Second barrier against spills, behind the rear wall of a shaker's heated chamber. Past it the floor is cut away above mains parts.

- Datum: the floor's top, the machine's centre line, and the wall's front face, with y running back.
- The wall's foot covers the floor to y = 22, for x up to ±292. With its gasket it is 5.4 mm high.
- The floor's cut-out begins at y = 32.
- Beyond x = ±293 the housing's flanges, 2.28 mm thick, lie on the floor. The housing's sides stand at x = ±323.7.
- Over these flanges the wall's lower edge is 8.9 mm above the floor, which leaves an open gap at each end.
- Liquid that passes the wall's gasket or these gaps must be held back, up to a 1 litre spill in the chamber.
- Heights vary with sheet-metal tolerances.
- Warm air up to 65 °C; water and ethanol.
- 400 a year.

Two ways past the wall have to be blocked: under its foot, and through the gaps over the housing's flanges. I block both with one piece, so there is no joint between them to leak.

It is die-cut from 10 mm closed-cell EPDM sponge, which doesn't soak up water and takes up the scatter of the folded sheets.

The long part is a strip 10 mm wide. It fills the floor between the wall's foot and the cut-out, and stands 4.6 mm higher than the foot. Nothing presses it down there, so the piece is glued without a break to the floor, the flanges and the housing's sides. Sealant fills the corner at each flange's inner edge, where the sponge climbs 2.3 mm and would otherwise leave a channel beneath it.

At each end the piece widens forward to the wall's face and outward to the housing's side. There the gap between flange and wall is 8.9 - 2.3 = 6.6 mm. The 10 mm sponge is squeezed by about a third under the wall's edge, so it seals without being cut to an exact height.

How well it holds a full litre is to be tested.

The model, in CadQuery:

```python
"""Spill dam. The floor's top is z = 0; the wall's front face, the brief's y = 0, lies at y = 200 here."""

import cadquery as cq

SHEET = 2.28
HALF = 326
WALL_Y = 200
FLANGE_X = 293
LIP = 22
BAY_Y = 232
WALL_PLAY = 1
DAM_T = 10
WALL_FOOT_X = FLANGE_X - WALL_PLAY

side = [(WALL_FOOT_X, WALL_Y + LIP), (WALL_FOOT_X, WALL_Y), (HALF - SHEET, WALL_Y), (HALF - SHEET, BAY_Y)]

result = (
    cq.Workplane("XY")
    .polyline(side + [(-x, y) for x, y in side[::-1]])
    .close()
    .extrude(DAM_T)
)
```
